Between the wheels on each side of a tracked toy car is an open space that should be filled, for looks and to keep fingers from the wheels. Datum: the hull's flat side, midway between the axles at their height; x along the car, y up, z outward, millimetres.
- Wheels at x ±31.5, spikes up to radius 20.7. The track's inner face runs 18 below and about 20 above the datum, out to z 22.
- The hull has an undercut groove, open upward, with its foot at y -14.35: 7.5 wide at the face, 9.7 inside, 1.65 deep.
- Inside the hull, two bosses for 2.3 screws from above stand at x ±4.2, z -7, tops at y 13. The hull's side is open above the datum there, 16 wide, up to y 14.5.
- The product may be 110 wide; its side is at 32.5 from the middle.
- Knocks from falls of 0.5 m.
- 200,000 a year, one for each side.

The block is a hollow ABS moulding, 25.4 mm long, 28.4 high and 21.8 deep, open toward the hull. That shape keeps its walls even, 1.1 mm on face and flanks and 1.3 at top and bottom.

Its flanks are hollowed to a radius of 22 mm round each axle. That leaves 1.3 mm to the spikes, and a waist of 19 mm. Above it, about 6 mm stays open under the track's upper run, which a finger probe has to judge.

A dovetail tongue on the bottom wall slides down into the hull's groove and holds the lower edge without a screw. The top wall runs on inward as a tab, 15 mm wide and 10.5 long, which lands on the two bosses. Its screws are covered once the hull is closed, so nothing shows outside. The outer edges are bevelled, with three round scoops in each bevel. One slide in the mould forms the tab's holes, another the dovetail.

The part in FreeCAD (millimetres):

```python
"""Side block."""

import math
import FreeCAD as App
import Part
from FreeCAD import Vector

WHEELBASE = 63
AXLE_X = WHEELBASE / 2
WALL = 1.3
DRAFT, LEAST_DRAFT = 1, 0.6
SLOPE = math.tan(math.radians(DRAFT))
CLEAR_D = 2.6
HULL_Y = 32.5
BLOCK_L, BLOCK_H, BLOCK_OUT, BLOCK_BEVEL = 25.4, 28.4, 21.8, 2.8
BLOCK_FLANK_R, BLOCK_FLANK_BEVEL, BLOCK_CORNER_R = 22, 1, 1.6
BLOCK_WALL = 1.1  # of its face and flanks
SCOOP_D, SCOOP_PITCH, SCOOP_Z, SCOOP_DEEP = 4.6, 8.6, 12.2, 3
TAB_W = 15
TAB_IN = 10.5
DOVETAIL_NECK = 7.2
DOVETAIL_HEAD = 9.4
DOVETAIL_DEEP = 1.5
BLOCK_SCREWS = [(x, HULL_Y - 7) for x in (-4.2, 4.2)]


def peg(at, way, d, length, draft=DRAFT):
    """A round boss or core pin: d across at `at`, narrowing along `way`."""
    if draft:
        return Part.makeCone(d / 2, d / 2 - length * math.tan(math.radians(draft)), length, Vector(*at), Vector(*way))
    return Part.makeCylinder(d / 2, length, Vector(*at), Vector(*way))


def post(x, y, z0, z1, d, draft=DRAFT):
    """An upright peg, d across at z0 and narrowing toward z1."""
    return peg((x, y, z0), (0, 0, z1 - z0), d, abs(z1 - z0), draft)


def outline(xs, ys, z, r=0.0):
    """A rectangle between two x and two y at height z, with corners of radius r."""
    (x0, x1), (y0, y1) = xs, ys
    if not r:
        return Part.makePolygon([Vector(x, y, z) for x, y in ((x0, y0), (x1, y0), (x1, y1), (x0, y1), (x0, y0))])
    up = Vector(0, 0, 1)
    return Part.Wire([
        Part.makeLine(Vector(x0 + r, y0, z), Vector(x1 - r, y0, z)),
        Part.makeCircle(r, Vector(x1 - r, y0 + r, z), up, 270, 360),
        Part.makeLine(Vector(x1, y0 + r, z), Vector(x1, y1 - r, z)),
        Part.makeCircle(r, Vector(x1 - r, y1 - r, z), up, 0, 90),
        Part.makeLine(Vector(x1 - r, y1, z), Vector(x0 + r, y1, z)),
        Part.makeCircle(r, Vector(x0 + r, y1 - r, z), up, 90, 180),
        Part.makeLine(Vector(x0, y1 - r, z), Vector(x0, y0 + r, z)),
        Part.makeCircle(r, Vector(x0 + r, y0 + r, z), up, 180, 270),
    ])


def pad(xs, ys, z0, z1, draft=DRAFT, r=0.0):
    """A block between two x and two y at z0, narrowing toward z1, with corners of radius r."""
    inset = abs(z1 - z0) * math.tan(math.radians(draft))
    end = outline((xs[0] + inset, xs[1] - inset), (ys[0] + inset, ys[1] - inset), z1, r - inset if r else 0)
    return Part.makeLoft([outline(xs, ys, z0, r), end], True, True)


def about(middle, size):
    return middle - size / 2, middle + size / 2


def dovetail(y):
    """The section at height y of the tongue on a side block's bottom wall."""
    neck, head = DOVETAIL_NECK / 2, DOVETAIL_HEAD / 2
    right = [(neck, 0), (head, -DOVETAIL_DEEP)]
    points = [Vector(x, y, z) for x, z in right + [(-x, z) for x, z in right[::-1]]]
    return Part.makePolygon(points + points[:1])


def block_form(wall):
    """The side block, standing on the hull's side at z = 0; with a wall, the room in it."""
    top, half, bevel = BLOCK_OUT - wall, BLOCK_H / 2 - wall * WALL / BLOCK_WALL, BLOCK_BEVEL - 0.6 * wall
    lean = top * SLOPE
    block = pad(about(0, BLOCK_L - 2 * wall), about(0, 2 * half), 0, top, r=0 if wall else BLOCK_CORNER_R)
    for s in (-1, 1):
        y, reach = half - lean - bevel, 2 * bevel
        corner = [(y - reach, top + reach), (y + reach, top - reach), (y + reach, top + reach), (y - reach, top + reach)]
        wedge = Part.Face(Part.makePolygon([Vector(-BLOCK_L, s * v, z) for v, z in corner]))
        block = block.cut(wedge.extrude(Vector(2 * BLOCK_L, 0, 0)))
        block = block.cut(post(s * AXLE_X, 0, top, 0, 2 * (BLOCK_FLANK_R + wall + lean)))
        block = block.cut(post(s * AXLE_X, 0, top, top - 3, 2 * (BLOCK_FLANK_R + lean + BLOCK_FLANK_BEVEL + 0.5 * wall), 35))
    scoops = [post(k * SCOOP_PITCH, s * SCOOP_Z, BLOCK_OUT, BLOCK_OUT - SCOOP_DEEP - wall, SCOOP_D + 1.8 * wall, 3) for k in (-1, 0, 1) for s in (-1, 1)]
    return block.cut(scoops).removeSplitter()


def block_holes(reach=WALL + 0.2):
    return [peg((x, BLOCK_H / 2 - WALL, y - HULL_Y), (0, 1, 0), CLEAR_D, reach, 0) for x, y in BLOCK_SCREWS]


block = block_form(0).cut(block_form(BLOCK_WALL))
block = block.fuse(pad(about(0, TAB_W), (BLOCK_H / 2 - WALL, BLOCK_H / 2), 0, -TAB_IN, LEAST_DRAFT))  # the top wall runs on as the tab
block = block.cut(block_holes())
block = block.fuse(Part.Face(dovetail(-BLOCK_H / 2)).extrude(Vector(0, WALL, 0)))

result = block.removeSplitter()
Part.show(result)
```
